Two skateboard wheels turn on the ends of this part, and an aluminium body is cast round its middle.

- Datum: mid-length, x along the part.
- Body: covers it from x = −82.5 to 82.5, and is later heat treated at about 540 °C. The part must neither slide nor turn in it.
- Each end, going outward: a 0.6 mm washer; two 608 bearings (8 mm bore, 7 mm wide) with outer faces 24 mm apart; a second washer; a 5/16-24 UNF locknut 6.3 mm high. Bearings must slide on by hand.
- Ends may stand at most 4 mm past the nuts.
- Landing: 1,000 N at the middle of each wheel, x = ±95; now and then 2,000 N on one.
- Each 10 g saved is worth €0.40.
- The shop has no cylindrical grinder.
- Rain, grit; 100,000 a year.

The worst section is where the part leaves the body, 12.6 mm from the wheel's middle. A tube 7.938 mm across with a 4 mm bore has a modulus of 45.9 mm³, so 2,000 N on one wheel gives 549 MPa. Hardened 42CrMo4 yields near 900 MPa. A solid bar would be only 7% stronger and 23 g heavier.

Drawn 5/16 in tube slides into an 8 mm bearing with 0.06 mm to spare, so the seats need no grinding. Only the ends and the keying features are turned. The steel is tempered hotter than 540 °C, so the body's treatment cannot soften it.

A groove 2 mm wide at x = ±62 stops sliding, and knurls from 65 to 75 stop turning. The length is 231.8 mm, 1.9 mm past each nut. Threads are 10.2 mm long and start 2 mm inside the nut's face, behind a 7.2 mm run-out. The cost is that the outer bearing has only 3.5 mm of plain seat.

The part in CadQuery (millimetres):

```python
"""Axle. The knurls, from 65 to 75 mm either side of the middle, are drawn plain but must be made."""

import cadquery as cq

AXLE_L, AXLE_D = 231.8, 7.938
AXLE_THREAD, AXLE_TIP, NECK_D, NECK_L, NECK_CONE = 10.2, 0.7, 7.2, 1.4, 0.7
AXLE_BORE = 4
KEY_X = 62
KEY_W = 2
KEY_D = 7.2


def axle_outside():
    end, r = AXLE_L / 2, AXLE_D / 2
    thread, neck = end - AXLE_THREAD, end - AXLE_THREAD - NECK_L
    half = [
        (end, 0), (end, r - AXLE_TIP), (end - AXLE_TIP, r), (thread + r - NECK_D / 2, r), (thread, NECK_D / 2),
        (neck, NECK_D / 2), (neck - NECK_CONE, r),
        # groove that keys the axle in the casting
        (KEY_X + KEY_W / 2, r), (KEY_X + KEY_W / 2, KEY_D / 2),
        (KEY_X - KEY_W / 2, KEY_D / 2), (KEY_X - KEY_W / 2, r),
    ]
    other_half = [(-x, y) for x, y in reversed(half)]
    return cq.Workplane("XY").polyline(half + other_half).close().revolve(360, (0, 0, 0), (1, 0, 0))


axle = axle_outside().faces(">X").workplane(origin=(0, 0, 0)).hole(AXLE_BORE)

result = axle
```
